- Holds a skateboard truck's steering ring and two elastic bushings against an aluminium baseplate.
- Distances run along its axis from the seat under its head.
- Baseplate: a 9.6 mm hole, 16 mm long. The pin goes in from the deck side and must not turn when its nut is turned.
- Head room: a pocket that takes up to 16 mm across and 6 mm of height.
- Bushings have 9.7 mm bores, cup washers 9.8 mm holes.
- Nut: 3/8-24 UNF, 7.14 mm high, seated at 45 mm. It must travel 1.6 mm outward and 2.1 mm inward from there.
- The tip must end within 56 mm, or it catches on rails.
- A landing pushes the ring, at 31.5 mm, with 880 N, 12 degrees off the axis. Squeeze from nut and lean comes on top.
- Outdoors; 40,000 a year.

This is a special bolt in large numbers, so it is cold headed from 23MnB4 bolt steel. Knurl and thread are rolled, and it is then hardened and zinc plated.

- It is 54 mm long under the head. The nut ends at 52.1 mm, so 1.9 mm stands past it, enough for the 1.6 mm of loosening, and the tip stays inside the 56 mm limit.
- The head is a plain disc, 15 x 4.5 mm. It needs no drive, because the knurl stops the pin from turning.
- The knurl is 15 mm long, just short of the 16 mm hole. Its blank is 9.69 mm, and rolling raises crests of about 10 mm that cut into the aluminium.
- Beyond it the shank is 9.53 mm, which slips through washers and bushings.
- The landing's side push is 880 x sin 12 = 183 N. Over the 16.5 mm from the knurl's end to the ring it bends the pin to about 36 MPa. The stress from nut and lean is still to be tested.

CAD program (OpenSCAD, mm):

```openscad
// Kingpin.

$fn = 96;

LEAD_IN = 0.6;
KINGPIN_D = 9.53;
KINGPIN_L = 54;
HEAD_D = 15;
HEAD_H = 4.5;
KNURL_L = 15;
KNURL_D = 9.69;  // drawn smooth at its blank's size; rolling raises the crests to about 10

function arc(centre, r, from, to) =
    let (steps = $fn / 4)
    [for (i = [0:steps])
        let (a = from + (to - from) * i / steps)
        centre + r * [cos(a), sin(a)]];

module pin() {
    rotate_extrude()
        polygon(concat(
            [[0, -HEAD_H]],
            arc([HEAD_D / 2 - LEAD_IN, -HEAD_H + LEAD_IN], LEAD_IN, -90, 0),
            arc([HEAD_D / 2 - LEAD_IN, -LEAD_IN], LEAD_IN, 0, 90),
            [
                [KNURL_D / 2, 0],
                [KNURL_D / 2, KNURL_L],
                [KINGPIN_D / 2, KNURL_L + LEAD_IN],
                [KINGPIN_D / 2, KINGPIN_L - LEAD_IN],
                [KINGPIN_D / 2 - LEAD_IN, KINGPIN_L],
                [0, KINGPIN_L],
            ]
        ));
}

pin();
```
